First segment of the middle finger on a cord-driven prosthetic hand. Datum: knuckle axis, x toward the fingertip, z toward the back of the finger.

- Knuckle: a barrel-shaped tongue on the hand, 12.4 mm wide, radius 8.4 mm at its crown, on a 3 x 18 mm dowel. Motion 0 to 90 degrees, with stops. On its -y side the tongue is cut back to radius 4.5 mm, from 135 degrees below the straight finger's x to 20 above, as a groove for a tooth.
- Next joint at x = 43: the next segment forks over this one, 10.2 mm between its cheeks, on a 3 mm dowel.
- A steel coupler, 1.5 mm thick, runs lengthwise through the middle from one joint to the other. A second one starts from a 2 mm dowel, 3.8 mm from the second axis and 50 degrees above x.
- Closing cord: 1.5 mm, 75 N in a firm grasp and 142 N with a bar hooked, from a mouth at x = -13, z = -8. The knuckle needs at least 0.5 N m.
- A 1.5 mm elastic over the back opens the finger.
- 20 N backwards on the fingertip, 54 mm beyond the second joint.
- Light; sweat and rain. 50 a year.

Fork, tongue, crossing slots and cord ways in one small piece suit powder printing, so it is sintered PA12 with its pin holes reamed.

The closing cord is hitched to a dowel at x = 10.2, z = -6.4. Its arm about the knuckle is then 7.1 mm with the finger straight and 11.7 mm at 90 degrees, so 75 N gives 0.53 to 0.88 N m, most where the finger grips.

The rear is a fork with a 13 mm socket, in a finger 20.5 mm wide, and flats on it are the stops. A tooth inside the socket meets the hand's tongue when the finger is straight, and shares the backward push. The front is a tongue 9.6 mm wide, which also seats the second coupler's dowel.

A 1.9 mm slot down the middle takes the first coupler, with a lane beside it for cord and elastic. Between the joints the segment is hollow, with walls of 1.7 to 1.9 mm. A slot on the palm side lets the powder out, and the elastic is knotted in the hollow.

The part in CadQuery (millimetres):

```python
"""Middle base."""

import math
import cadquery as cq


class Hinge:
    def __init__(self, crown, rim, half, cheek, hub, window, pin, link_pin, lug):
        self.crown, self.rim, self.half, self.cheek = crown, rim, half, cheek
        self.hub, self.window, self.pin, self.link_pin, self.lug = hub, window, pin, link_pin, lug


class Crank:
    def __init__(self, r, angle, knees, width=2.4):
        self.r, self.angle, self.knees, self.width = r, angle, knees, width


RUN_GAP = 0.4
SIDE_GAP = 0.3
GAP = 0.3
SHELL_EDGE = 0.4
KNUCKLE = Hinge(8.4, 6.4, 6.2, 4.8, 4.5, 7.4, (3, 18), (2, 10), 0)
LARGE = Hinge(7, 5.8, 4.8, 4.5, 3.9, 5.2, (3, 16), (2, 8), 5.3)
FLEX = 90
BACK_STOP, PALM_STOP = 102, -45  # the flats of a fork, in degrees from its length toward its back
KNUCKLE_BACK_STOP = 62
KNUCKLE_PALM_STOP = -55
TOOTH_ARC = (-40, 20)
TOOTH_CORNER = 1
SLOT_W, SLOT_BACK, LANE_Y, LANE_W = 1.9, 1.8, 1.7, 1.9  # the couplers' slot, and the lane beside it for elastic and closing cord
LUG_R, LUG_SWEEP = 2, (-165, -14)  # round a coupler's pin in a fork; what is cut from the tongue for it
TIE_AT, TIE_PIN, HITCH_R = (10.2, -6.4), (2, 10), 2.8  # a closing cord is hitched to a dowel in the base segment
ELASTIC_HOLE = 2
ELASTIC_ZS = (5.5, 1)
WINDOW_L, WINDOW_ANGLE, WINDOW_FLOOR = 8, 68, 0.8
FINGER_FULLNESS, FINGER_FLAT = 2.4, 0.2
FINGER_WALL = 1.6
END_WALL = 2.5
POWDER_SLOT = 4.4
BASE_HOLLOW_X = 14
PRESS = {2: 0.03, 3: 0.08}  # off the hole, by the dowel's diameter
KNOCK_OUT = {2: 1.2, 3: 1.8}  # a punch drives the dowel out through this hole in its shoulder; none is plugged
RUN_PLAY = 0.1
LEAD_IN = 0.3
PIN_SHIFT = 0.3
COUPLER_KNEE = 4
COUPLER_EYE_RS = {2: 1.9, 3: 2.1}  # by the pin of the joint that it bends
CRANKS = (Crank(4.5, 61, (2, 0.3), 3), Crank(3.8, 50, (1.2, 0.4)))


def polar(radius, angle):
    return radius * math.cos(math.radians(angle)), radius * math.sin(math.radians(angle))


def ring(x, w, count=16):
    """A closed curve round one section, from the palm side by the +y side to the back."""
    points = []
    for k in range(count):
        c, s = polar(1, 360 * k / count - 90)
        r = (abs(c) ** FINGER_FULLNESS + abs(s) ** FINGER_FULLNESS) ** (-1 / FINGER_FULLNESS)
        points.append(cq.Vector(x, r * c * w / 2, r * s * (w / 2 - FINGER_FLAT)))
    edge = cq.Edge.makeSpline(points, periodic=True, parameters=list(range(count + 1)))
    return cq.Wire.assembleEdges([edge])


def finger_skin(*stations):
    """Through (x, width) stations."""
    return cq.Workplane(obj=cq.Solid.makeLoft([ring(x, w) for x, w in stations]))


def fan(start, end, reach=20):
    """The corners of a sector in a side view, anticlockwise from start to end."""
    return [(0, 0), *(polar(reach, start + (end - start) * k / 6) for k in range(7))]


def ring_sector(plane, inner, outer, start, end):
    """The outline of a part of a ring, from one angle to the other."""
    middle = (start + end) / 2
    return (
        plane.moveTo(*polar(inner, start))
        .threePointArc(polar(inner, middle), polar(inner, end))
        .lineTo(*polar(outer, end))
        .threePointArc(polar(outer, middle), polar(outer, start))
        .close()
    )


def about_y(points):
    """A solid of revolution about y through (radius, y) corners."""
    return cq.Workplane("XY").polyline(points).close().revolve(360, (0, 0, 0), (0, 1, 0))


def crown(hinge, play=0, side_play=0):
    """The barrel-shaped outside of a tongue; with play, the socket for it."""
    half = hinge.half + side_play
    return (
        cq.Workplane("XY")
        .moveTo(hinge.rim + play, -half)
        .spline([(hinge.crown + play, 0), (hinge.rim + play, half)], includeCurrent=True)
        .lineTo(0, half)
        .lineTo(0, -half)
        .close()
        .revolve(360, (0, 0, 0), (0, 1, 0))
        .rotate((0, 0, 0), (0, 1, 0), 125)
    )


def tongue_slot(hinge):
    """The slot for the couplers, which opens into a V-shaped window on the crown."""
    length = WINDOW_L * hinge.crown / LARGE.crown
    window = (
        cq.Workplane("XY", origin=(0, 0, hinge.hub + WINDOW_FLOOR))
        .polyline([(-length / 2, hinge.window / 2), (-length / 2, -hinge.window / 2), (length / 2, -0.4), (length / 2, 0.4)])
        .close()
        .extrude(hinge.crown - hinge.hub)
        .rotate((0, 0, 0), (0, 1, 0), 90 - WINDOW_ANGLE)
    )
    return (
        cq.Workplane("XY")
        .box(2 * hinge.crown, SLOT_W, 2 * hinge.crown + 1, centered=(False, True, True))
        .translate((-SLOT_BACK, 0, 0))
        .union(window)
    )


def tongue(hinge):
    return crown(hinge).cut(tongue_slot(hinge))


def tongue_relief(hinge, start, end):
    """What a fork sweeps beside and in front of a tongue; its two flats are the stops."""
    swept = cq.Workplane("XZ").polyline(fan(start, end)).close().extrude(20, both=True)
    for offset in (hinge.half, -hinge.half - 13):
        swept = swept.union(cq.Workplane("XZ").workplane(offset=offset).circle(hinge.cheek + RUN_GAP).extrude(13))
    return swept


def fork_relief(hinge, back_stop, palm_stop):
    """What is cut from the rear of a segment to leave two round cheeks, the socket between them and the stop flats."""
    return (
        cq.Workplane("XZ")
        .polyline(fan(back_stop, palm_stop + 360))
        .close()
        .extrude(20, both=True)
        .cut(cq.Workplane("XZ").circle(hinge.cheek).extrude(21, both=True))
        .union(crown(hinge, RUN_GAP, SIDE_GAP))
    )


def lug_sweep(hinge):
    return ring_sector(
        cq.Workplane("XZ"), hinge.lug - LUG_R - GAP, hinge.lug + LUG_R + GAP, *LUG_SWEEP
    ).extrude(hinge.half + 2 * SIDE_GAP, both=True)


def coupler_slot(length, crank, front):
    """Open on the palm side. Its roof falls with the coupler, which crosses from the back of one pin to the palm side of the next."""
    roof = crank.r + max(COUPLER_EYE_RS[front.pin[0]], crank.knees[0] + crank.width / 2 - 1) + GAP
    return (
        cq.Workplane("XZ")
        .polyline([(-9, roof), (COUPLER_KNEE + 2, roof), (length, 2), (length, -15), (-9, -15)])
        .close()
        .extrude(SLOT_W / 2, both=True)
    )


def through_bore(d, half, at=(0, 0)):
    """Along y, with a lead-in at both ends."""
    mouth = [(d / 2, half - LEAD_IN), (d / 2 + 2 * LEAD_IN, half + LEAD_IN), (0, half + LEAD_IN)]
    return about_y([(a, -b) for a, b in mouth[::-1]] + mouth).translate((at[0], 0, at[1]))


def tight(pin):
    return pin[0] - PRESS[pin[0]]


def pin_seat(pin, side=-1, at=(0, 0), reach=13):
    """For a dowel that comes in from that side (1: +y): a free way, a lead-in, one bore through the near cheek into the far one,
    and a knock-out hole through its shoulder."""
    r, knock, mouth, floor = tight(pin) / 2, KNOCK_OUT[pin[0]] / 2, PIN_SHIFT + pin[1] / 2, PIN_SHIFT - pin[1] / 2
    corners = [(0, reach), (r + 0.2, reach), (r + 0.2, mouth + 0.2), (r, mouth - 0.1), (r, floor), (knock, floor), (knock, -reach), (0, -reach)]
    return (
        about_y([(a, side * b) for a, b in corners])
        .rotate((0, 0, 0), (0, 1, 0), -105)
        .translate((at[0], 0, at[1]))
    )


PIN_SIDE = -1  # that a digit's pins come from


def hollow_out(stations):
    """The room inside a long segment, with its powder slot on the palm side."""
    (start, _), (end, _) = stations
    powder_slot = (
        cq.Workplane("XY", origin=((start + end) / 2, 0, -2))
        .slot2D(end - start - 2 * END_WALL, POWDER_SLOT)
        .extrude(-12)
    )
    return finger_skin(*((x, w - 2 * FINGER_WALL) for x, w in stations)).union(powder_slot)


def knot_way(lane):
    """Of an elastic, through the rear wall of a base segment to its knot in the hollow."""
    start = cq.Vector(0, lane, ELASTIC_ZS[0])
    way = cq.Vector(BASE_HOLLOW_X + 1, lane, ELASTIC_ZS[1]) - start
    return cq.Workplane(obj=cq.Solid.makeCylinder(ELASTIC_HOLE / 2, way.Length, start, way))


def tooth_sector(hinge):
    """Round the hub of a knuckle, across the slot from the lane, up to the stop: the tooth."""
    inner, outer = SLOT_W / 2, hinge.half + SIDE_GAP
    hub = hinge.hub + RUN_GAP
    x, z = polar(hub, TOOTH_ARC[1])
    return (
        ring_sector(cq.Workplane("XZ", origin=(0, -inner, 0)), hub, hinge.crown + 2 * RUN_GAP, *TOOTH_ARC)
        .extrude(outer - inner)
        .edges("|Y")
        .edges(cq.selectors.NearestToPointSelector((x, -(inner + outer) / 2, z)))
        .fillet(TOOTH_CORNER - RUN_GAP)
    )


length, lane = 43, LANE_Y
rear, front = KNUCKLE, LARGE
w0, w1 = 20.5, 18.5
end = (length, 0, 0)

segment = (
    finger_skin((-6, w0), (length / 2, (w0 + w1) / 2 + 0.2), (length + 2, w1))
    .cut(fork_relief(rear, KNUCKLE_BACK_STOP, KNUCKLE_PALM_STOP))
    .cut(tongue_relief(front, PALM_STOP - FLEX, BACK_STOP).translate(end))
)
side_face = max(segment.faces().vals(), key=lambda face: face.Area())
segment = segment.newObject(side_face.Edges()).fillet(SHELL_EDGE)

segment = segment.union(tooth_sector(rear)).union(tongue(front).translate(end))
segment = segment.cut(hollow_out([(BASE_HOLLOW_X, w0 - 0.8), (length - front.crown - END_WALL, w1)]))
segment = segment.cut(coupler_slot(length, CRANKS[0], front)).cut(lug_sweep(front).translate(end))

hitch_room = (
    cq.Workplane("XY")
    .box(12, LANE_W, 12)
    .edges("|Y")
    .fillet(HITCH_R)
    .translate((TIE_AT[0] + HITCH_R - 6, lane, TIE_AT[1] + HITCH_R - 6))
)
segment = segment.cut(hitch_room).cut(knot_way(lane))

# The hinge's pin runs in the first bore of the tongue; the pin of the next coupler is pressed into the second,
# and the fork's cheeks shut it in.
segment = (
    segment.cut(pin_seat(rear.pin, PIN_SIDE))
    .cut(pin_seat(TIE_PIN, PIN_SIDE, TIE_AT).translate((0, lane / 2, 0)))
    .cut(through_bore(front.pin[0] + RUN_PLAY, front.half).translate(end))
    .cut(through_bore(tight(front.link_pin), front.half, polar(CRANKS[1].r, CRANKS[1].angle)).translate(end))
)

result = segment
```
